- Carries three planets of a gearbox's first stage and drives the second stage's sun gear. No bearing of its own: the planets centre it.
- Datum: its open end, z = 0, closed later by a plate with three screws.
- Planets: 46.75 over tips, centres at radius 30, 120° apart; with washers and play they need z = 0 to 22.4. Their pins have 12 mm ends, 13 long, pressed in behind them.
- Sun to be driven: splined end, 12.1 long to its shoulder, 21 teeth of module 1.25 with profile shift 0.19, cut down to 27 outside, entering from the back. A 28 × 1.5 disc on its end holds this part on. Sun and carrier float 1.2 together along the axis.
- Fixed ring teeth around it: bore 102.25. The next part turns at z = 38.
- Torque 152 N m at the peak, 375 rpm, in oil.
- 300 a year.

Everything hangs on the floor behind the planets. It is 14 mm thick, enough for the 13 mm pin ends and for 11.85 mm of spline. At the peak the spline flanks carry 11.7 kN on about 243 mm², or 48 MPa. That suits 42CrMo4, and the floor ends 1.6 mm short of the next part.

The blank is turned to 99 mm, which leaves 1.6 all round inside the ring teeth, so the carrier can float. Three pockets of 25 mm radius are milled for the planets, 1.6 clear of their tips. What stays between them are three posts, tapped M6 for the closing plate. The spline is broached.

A 29 mm recess in the floor, 2.15 deep to z = 24.55, takes the sun's retaining disc. It leaves the carrier 0.25 mm of end play on the sun, and at least 0.05 with both lengths held to ±0.1, so no set needs fitting by hand. A recess 0.2 shallower would leave only 0.05 mm, and some sets would need it. That would gain nothing, as the two float 1.2 mm together anyway.

CAD program (CadQuery, mm):

```python
"""First carrier."""

from math import acos, atan, cos, degrees, pi, radians, sin, sqrt, tan
import cadquery as cq


class Gear:
    def __init__(self, module, teeth, shift, backlash):
        self.module = module
        self.teeth = teeth
        self.shift = shift
        self.backlash = backlash


pressure_angle = 20
sun1_gear, planet1_gear = Gear(1.25, 12, 0.3, 0.06), Gear(1.25, 36, -0.3, 0.06)
sun2_gear = Gear(1.25, 21, 0.19, 0.06)
spline_gear = Gear(sun2_gear.module, sun2_gear.teeth, sun2_gear.shift, backlash=-0.04)


def centres(a, b):
    return a.module * (a.teeth + b.teeth) / 2


def polar(radius, angle):
    return radius * cos(radians(angle)), radius * sin(radians(angle))


pitch_of = {4: 0.7, 5: 0.8, 6: 1, 8: 1.25, 10: 1.5, 12: 1.75}
tap_drill_of = {4: 3.3, 5: 4.2, 6: 5, 8: 6.8, 10: 8.5, 12: 10.2}
drill_beyond = 3  # pitches that a blind hole is drilled past its thread
edge_break = 0.5
stage1_x = -24
stage1_face = 20
orbit1 = centres(sun1_gear, planet1_gear)
planet_angles, post_angles = (0, 120, 240), (60, 180, 300)
thrust_washer, end_float = (16.1, 29, 1), 0.4  # AS 1629
window1 = stage1_face + 2 * thrust_washer[2] + end_float
floor_t = 14
carrier1_d = 99
pocket1_w = 50
sun1_room_d = 50
post1_r = 41
post_thread_depth = 14
carrier1_x = stage1_x - window1 / 2
pin_end_d = 12
pin_mouth_d = 13.4
pin_press = 0.03
spline_d = 27
spline_bore = 25
button_t = 1.5
button_gap = 0.6
retainer_d = 28
sun1_face = stage1_face + 2
sun2_x = stage1_x + sun1_face / 2 + button_gap + button_t
retainer_recess_d, retainer_recess_z = retainer_d + 1, sun2_x - carrier1_x + 0.25  # the carrier's end play on the sun


def flank(gear, tip_d, steps=5):
    """One involute flank from base circle to tip: radius, and angle from the tooth's middle."""
    base_r = gear.module * gear.teeth / 2 * cos(radians(pressure_angle))
    thickness = gear.module * (pi / 2 + 2 * gear.shift * tan(radians(pressure_angle))) - gear.backlash
    at_base = thickness / (gear.module * gear.teeth) + tan(radians(pressure_angle)) - radians(pressure_angle)
    last = tan(acos(2 * base_r / tip_d))
    rolls = [last * k / steps for k in range(steps + 1)]
    return [(base_r * sqrt(1 + roll ** 2), degrees(at_base - roll + atan(roll))) for roll in rolls]


def gear_teeth(gear, tip_d, height):
    """What is cut from a bore to give it inner teeth."""
    side = flank(gear, tip_d)
    right = [polar(r, -angle) for r, angle in side]
    left = [polar(r, angle) for r, angle in reversed(side)]
    tooth = (
        cq.Workplane("XY")
        .moveTo(*right[0])
        .spline(right[1:], includeCurrent=True)
        .threePointArc((tip_d / 2, 0), left[0])
        .spline(left[1:], includeCurrent=True)
        .close()
        .extrude(height)
    )
    turns = [360 * k / gear.teeth for k in range(gear.teeth)]
    return cq.Workplane("XY").newObject([tooth.val().rotate((0, 0, 0), (0, 0, 1), turn) for turn in turns])


def underside(z=0):
    """Looks down from the height z; x and y of points on it are turned over about x."""
    return cq.Workplane(cq.Plane((0, 0, z), (1, 0, 0), (0, 0, -1)))


carrier = (
    cq.Workplane("XY")
    .circle(carrier1_d / 2)
    .extrude(window1 + floor_t)
    .faces("|Z")
    .edges()
    .chamfer(edge_break)
)

# Three pockets that open outward, and the sun's room; three posts stay between them.
carrier = carrier.cut(cq.Workplane("XY").circle(sun1_room_d / 2).extrude(window1))
pocket = (
    cq.Workplane("XY")
    .center(orbit1 + pocket1_w / 2, 0)
    .slot2D(2 * pocket1_w, pocket1_w)
    .extrude(window1)
)
for angle in planet_angles:
    carrier = carrier.cut(pocket.rotate((0, 0, 0), (0, 0, 1), angle))

carrier = carrier.cut(gear_teeth(spline_gear, spline_d, window1 + floor_t))

# The bore with the retainer's recess, and blind threads with their deeper core holes.
posts = [polar(post1_r, angle) for angle in post_angles]
carrier = (
    carrier.copyWorkplane(underside())
    .pushPoints([(0, 0)])
    .cboreHole(spline_bore, retainer_recess_d, retainer_recess_z)
    .pushPoints(posts)
    .hole(6, post_thread_depth)
    .pushPoints(posts)
    .hole(tap_drill_of[6], post_thread_depth + drill_beyond * pitch_of[6])
)

# Three reamed holes that rise from the pockets' floor, each with a lead-in.
carrier = (
    carrier.copyWorkplane(underside(window1))
    .pushPoints([polar(orbit1, angle) for angle in planet_angles])
    .cskHole(pin_end_d - pin_press, pin_mouth_d, 90)
)

result = carrier
```
